Leads leave the rear frame of an articulated loader through an opening in its front wall and cross to a post on the steering hinge. We want a holding point for their clips at the opening, left of the centreline. The wall is 20 mm thick and its opening ends 1,530 mm above the floor; a hinge plate closes the space at 1,604. The leads pass at heights of 1,430 to 1,490, and 190 to 240 mm left of the centreline. Allow for a fitter hanging on it with 1.5 kN. Everything there gets wet and is shaken. One per machine makes 150 a year.

The only solid steel near the leads is the 74 mm strip between the opening and the hinge plate. The bracket is therefore a flat tongue, 112 mm wide and 244 mm long, welded to that strip and to the hinge plate above. It hangs down in front of the opening as far as height 1,360, past all the leads.

The leads are 12, 8 and 16 mm thick, and come through 190 mm left of the centreline at height 1,490, 215 at 1,470 and 240 at 1,440. The tongue hangs on their left, so that they bend away from it on their way to the post. Its right edge steps back twice, to a width of 89 and then 60 mm, and each lead lies against an upright part of it. A straight edge that just clears the farthest lead would miss the other two by 29 and 52 mm.

A fitter's 1.5 kN at the tip, 170 mm below the strip, bends it with 255 Nm. In 20 mm plate that is 34 MPa, and 36 MPa where the tongue narrows to 60 mm, so strength is no worry. The plate matches the wall it is welded to.

It is laser-cut from S355 with 8 mm corner radii and has no holes. Below the strip a hand hangs on the cut edges, and clips and leads rub there, so they are ground off by 0.4 mm at 45 degrees, which the model leaves undrawn. Clips go round the tongue at the height of each lead. The model has only the bracket, and lacks the leads.

The model, in CadQuery:

```python
"""Hose bracket, drawn lying flat: x runs across the machine from its centreline, with left negative, y is the height above the floor, and z points to the rear, so that the face at z = 20 lies on the wall."""

import cadquery as cq

HINGE_HIGH = 1735
FORK_GAP = 132
FORK_L = 80
FORK_Y = (FORK_GAP + FORK_L) / 2
SIDE_T = 20
PLATE_T = 50
HOSE_BRACKET = (-308, -196, 1360)  # from, to, how low it ends
LEAD_STEPS = [(-248, 1455), (-219, 1480)]  # the right edge below each of these heights; a lead lies against each upright part


# the cut edges below the strip are ground off by 0.4 mm at 45 degrees, and left undrawn
(left, right, low), top = HOSE_BRACKET, HINGE_HIGH - FORK_Y - PLATE_T / 2
(far, far_top), (middle, middle_top) = LEAD_STEPS

result = (
    cq.Workplane("XY")
    .polyline([(left, low), (far, low), (far, far_top), (middle, far_top), (middle, middle_top), (right, middle_top),
               (right, top), (left, top)])
    .close()
    .extrude(SIDE_T)
    .edges("|Z")
    .fillet(8)
)
```
